Beside the door hinge of a lab instrument, a status lamp needs a holder that hides its leads. The lamp is a block 14 wide, 25 high and 8 mm deep, glued in, facing forward. The holder sits against the side of a 3 mm sheet flange with a 7 mm lead hole, which is the datum; two 3.4 mm screw holes lie 8 mm above and below it. The flange is flat from 8 mm behind the datum to 8 mm ahead. The lamp's centre line stands 8.75 mm off the flange, its front face 18 mm ahead of the datum, and the shut door's inner face is at 19 mm. The leads leave the lamp's back 4.25 mm from its centre line, on the side away from the flange, level with the lead hole. Four 1 mm cores come through the hole and must not rub on the sheet's edge. Loads are only a wiping hand. Quantity: 150 per year.

At 150 a year a mould would not pay for a part this small with an inner lead passage, so it is sintered from PA12 powder. That process also makes the turn from the side hole to the lamp's back without a split.

The body is 24 x 32 x 30 mm and ends flush with the lamp, 1 mm short of the door. The lamp's pocket is 14.5 x 26 mm and 8 mm deep, which leaves room for glue. Behind it lies a chamber of 14 x 20 x 10 mm, where the cores turn forward; it opens into the pocket, so loose powder can be shaken out.

A 6.6 mm spigot, 4 mm long, passes through the sheet and lines its hole, with a 4.2 mm bore for the cores. Two 2.3 mm holes, 9 mm deep, take 2.9 mm tapping screws from behind the flange, so no fixing shows.

CAD program (CadQuery, mm):

```python
"""Status housing, in the instrument's coordinates: x runs forward and z up.

The datum, the lead hole's centre on the flange's face, lies at (570, 212, 185); the body stands off the flange toward -y.
"""

import cadquery as cq

SHEET = 3
POST_Y = 212
STATUS_SCREWS, STATUS_LEAD = [(570, 177), (570, 193)], (570, 185)  # (x, z)

flange_face = cq.Workplane("XZ", origin=(0, POST_Y, 0))
lead_end = cq.Workplane("XZ", origin=(0, POST_Y + SHEET + 1, 0))

housing = (
    cq.Workplane(origin=(564, POST_Y - 32, 170))
    .box(24, 32, 30, centered=False)
    .edges("|X")
    .fillet(3)
    .cut(cq.Workplane(origin=(580, POST_Y - 16, 172)).box(8, 14.5, 26, centered=False))
    .cut(cq.Workplane(origin=(566, POST_Y - 30, 180)).box(14, 20, 10, centered=False))
    .cut(flange_face.pushPoints(STATUS_SCREWS).circle(2.3 / 2).extrude(9))
    # lines the hole in the flange
    .union(flange_face.pushPoints([STATUS_LEAD]).circle(6.6 / 2).extrude(-(SHEET + 1)))
    .cut(lead_end.pushPoints([STATUS_LEAD]).circle(4.2 / 2).extrude(SHEET + 13))
)

result = housing
```
